A nut is needed to clamp the front bearings of a 24,000 rpm spindle shaft.

- Datum: the front face of a seal ring, against which the nut presses. Distances run forwards from it.
- Shaft thread: M17 x 1, from 1 to 6 mm.
- Behind the seal ring are two bearing inner rings and a shaft shoulder.
- Axial load through the nut: 200 N from plunging plus 160 N of bearing preload.
- A fixed cover fitted later surrounds the nut: 26.4 mm bore from 0.5 to 6.5 mm, then closing to 16.1 mm. The gap between the two must keep dust out without contact.
- The shaft can shift 0.2 mm forwards.
- The nut is tightened from the front, before the cover goes on. It must not work loose.
- 3,000 a year.

The nut does two jobs: it clamps the bearings and forms one step of a labyrinth. Its 26 mm outside runs 0.2 mm from the cover. It is 6 mm long, which leaves 0.5 mm at the front, more than the shaft's 0.2 mm shift.

Two flats, 22 mm across, take a spanner. They cover only the front 4 mm, so a full round rim of 2 mm remains at the rear to keep the gap closed all the way round. The wall at the flats is 2.5 mm.

Tightened to 10 N m, it clamps with roughly 10 / (0.2 x 0.017) = 2.9 kN, eight times the 360 N load. Thread-locking compound secures it, with no slot or tab to upset the balance.

It is turned from C45 bar. Pressing face and thread are cut in one chucking, because a face out of square would bend the shaft.

The part in build123d (millimetres):

```python
"""Locknut.

z runs to the rear from the nut's front face; the face that presses on the seal ring is at z = 6.
The _AT values are places along the spindle, to the rear from the front face of the bearing housing.
"""

from math import dist
from build123d import *

FRONT_BORE, FRONT_D, FRONT_W, *_ = FRONT_BEARING = (17, 35, 10, 5.2, 13)  # 7003C
PAIR_AT = 5
LOCKNUT_AT = -4
RING_L = 3
LOCKNUT_D, LOCKNUT_AF, LOCKNUT_FLATS_L = 26, 22, 4
RING_AT = PAIR_AT - RING_L
LOCKNUT_L = RING_AT - LOCKNUT_AT
LOCKNUT_OUTSIDE = [(LOCKNUT_D, 0, 0.3), (LOCKNUT_D, LOCKNUT_L)]


def chamfered(outline):
    """A closed outline as (radius, z) points, with its chamfers cut."""
    corners = [(p[0] / 2, p[1]) for p in outline]
    points = []
    for k, (corner, given) in enumerate(zip(corners, outline)):
        if len(given) == 2:
            points.append(corner)
            continue
        for other in (corners[k - 1], corners[(k + 1) % len(corners)]):
            points.append(tuple(a + (b - a) * given[2] / dist(corner, other) for a, b in zip(corner, other)))
    return points


def section(outside, bore=None):
    """Half section of a turned piece, solid if it has no bore."""
    bore = bore or [(0, outside[0][1]), (0, outside[-1][1])]
    with BuildSketch(Plane.XZ) as half:
        Polygon(*chamfered(bore + outside[::-1]), align=None)
    return half.sketch


def spanner_flats(across, length, count):
    """What the cutter takes away to leave flats, from z = 0 up."""
    with BuildPart() as waste:
        with PolarLocations(across / 2, count):
            Box(across, across, length, align=(Align.MIN, Align.CENTER, Align.MIN))
    return waste.part


with BuildPart() as nut:
    revolve(section(LOCKNUT_OUTSIDE), Axis.Z)
    Hole(FRONT_BORE / 2)
    add(spanner_flats(LOCKNUT_AF, LOCKNUT_FLATS_L, 2), mode=Mode.SUBTRACT)

result = nut.part
```
